Rear wall of a small drawer, 1,600 a year. It stands between two drawer sides that are 464 mm apart, 12 mm thick and 168 high, and is level with them at top and foot.

The datum is its inner face and its foot. Through each side come two countersunk 3 x 30 mm screws, 6 mm behind the inner face, at heights 34 and 134. The drawer's bottom is a 6 mm sheet with its underside at height 12; its rear edge reaches 5.25 mm past your inner face and must be held up there. The sides run on for 18 mm behind the inner face, and your part should stay within that.

The drawer holds 8 kg of cutlery, which slides back against this wall whenever the drawer is pushed shut.

Thickness follows from the screws. They enter 6 mm behind the inner face, so a 12 mm board puts them at mid-thickness, with equal material on both sides. That matters in MDF, which splits easily at its edges. For the same reason each screw has a 2.1 mm pilot, 20 mm deep, for the 18 mm that goes in.

The bottom sheet sits in a groove 6.6 mm wide and 6 deep, 12 mm above the foot. This leaves 0.75 mm beyond the sheet's edge, and half the board's thickness behind the groove. The 12 mm of board under it carries the load.

The wall is sawn to 464 x 168 mm and grooved from end to end. The drawer sides cover the groove's open ends.

CAD program (FreeCAD, mm):

```python
"""Drawer back. The origin is on the inner face, at mid-width and mid-height, so the foot is at z = -84; y runs to the rear."""

import FreeCAD as App
import Part
from FreeCAD import Vector

WIDTH = 1100
FRAME = 25  # thickness of the cabinet's outer boards; WIDTH is the cabinet's too
DIVIDER_T = 22
BOX_T = 12
BOX_H = 168
TRAY_Z = 12
TRAY_GROOVE_W = 6.6
TRAY_GROOVE_D = 6
BOX_JOINT_PITCH = 50  # screws above and below the box's middle
PILOT = {3: 2.1, 3.5: 2.5, 4: 2.8, 6.3: 5}  # by screw size
PILOT_L = {"plate": 21, "cup": 13, "strike": 11.5, "rail": 12, "catch": 14, "strap": 19, "back": 22, "drawer": 20}
SLIDE_T = 13
INNER = WIDTH / 2 - FRAME
BOX_W = INNER - DIVIDER_T / 2 - 2 * SLIDE_T
BOX_INSIDE_W = BOX_W - 2 * BOX_T
TRAY_GROOVE_Z = TRAY_Z + TRAY_GROOVE_W / 2 - BOX_H / 2  # from the box's middle

BOX_SCREWS = [(0, -BOX_JOINT_PITCH), (0, BOX_JOINT_PITCH)]

groove = Part.makeBox(
    BOX_INSIDE_W,
    2 * TRAY_GROOVE_D,
    TRAY_GROOVE_W,
    Vector(-BOX_INSIDE_W / 2, -TRAY_GROOVE_D, TRAY_GROOVE_Z - TRAY_GROOVE_W / 2),
)

back = Part.makeBox(BOX_INSIDE_W, BOX_T, BOX_H, Vector(-BOX_INSIDE_W / 2, 0, -BOX_H / 2)).cut(groove)
for end in (-1, 1):
    for y, z in BOX_SCREWS:
        pilot = Part.makeCylinder(
            PILOT[3] / 2,
            PILOT_L["drawer"],
            Vector(end * BOX_INSIDE_W / 2, BOX_T / 2 + y, z),
            Vector(-end, 0, 0),
        )
        back = back.cut(pilot)

result = back
Part.show(result)
```
